We need the fins for a straight coolant lane in a cold plate that is watched through a clear window. The lane is a milled aluminium channel 45.25 mm wide and 4 mm deep, with the window as its roof. Measured from the lane's open end, the next set of fins starts at 250.5 mm. Up to 0.82 l/min of 25% glycol flows along the lane at 60 °C or less, and about 250 W comes up through its floor. The fins must be joined to that floor for good heat flow, must not touch the window, and should leave as much of the coolant in view as they can. Loss of pressure should stay within about 1 kPa. Two go in each plate, so 60 a year.

Heat has to pass from the floor into slow coolant: 13,700 mm³/s over 45.25 x 4 mm is only 0.076 m/s. Long plain fins would let a thick boundary layer grow, so I use an offset-strip mat. Each strip is 2.5 mm long and stands half a pitch aside from the last.

It is folded and lanced from 0.2 mm 3003 aluminium, which can be vacuum brazed to the floor along its lower folds. Height is 3.8 mm, 0.2 below the window.

Walls are 2.5 mm apart. Eighteen make the mat 42.7 mm wide, with 1.3 mm free at each side; a nineteenth would leave 0.025 mm, too little to lay it in. One hundred strips give 250 mm, half a millimetre short of the next fins.

The upper folds roof every second channel, so half the mat is open to view. The pressure loss is still to be tested.

The part in CadQuery (millimetres):

```python
"""Middle mat."""

import cadquery as cq

POCKET_DEPTH = 4
FIN_PITCH, STRIP_L = 2.5, 2.5
FIN_T, FIN_H = 0.2, POCKET_DEPTH - 0.2
MIDDLE_MAT = (18, 100)


def fin_strip(walls, shift):
    """One row of folds, across x."""
    # channels open at the top and at the bottom by turns
    first = -1 if shift else 0
    channels = (
        cq.Workplane("XZ")
        .pushPoints([(shift + (i + 0.5) * FIN_PITCH, (FIN_H + FIN_T) / 2 if i % 2 else (FIN_H - FIN_T) / 2)
                     for i in range(first, walls - 1)])
        .rect(FIN_PITCH - FIN_T, FIN_H - FIN_T)
        .extrude(-STRIP_L)
    )
    return (
        cq.Workplane("XY")
        .box((walls - 1) * FIN_PITCH + FIN_T, STRIP_L, FIN_H, centered=False)
        .translate((-FIN_T / 2, 0, 0))
        .cut(channels)
    )


def fin_mat(walls, strips):
    """Channels along y; every second row stands half a pitch aside."""
    folds = fin_strip(walls, 0), fin_strip(walls, FIN_PITCH / 2)
    others = cq.Workplane("XY").newObject(
        [folds[j % 2].val().moved(cq.Location((0, j * STRIP_L, 0))) for j in range(1, strips)]
    )
    return folds[0].union(others, glue=True)


result = fin_mat(*MIDDLE_MAT)
```
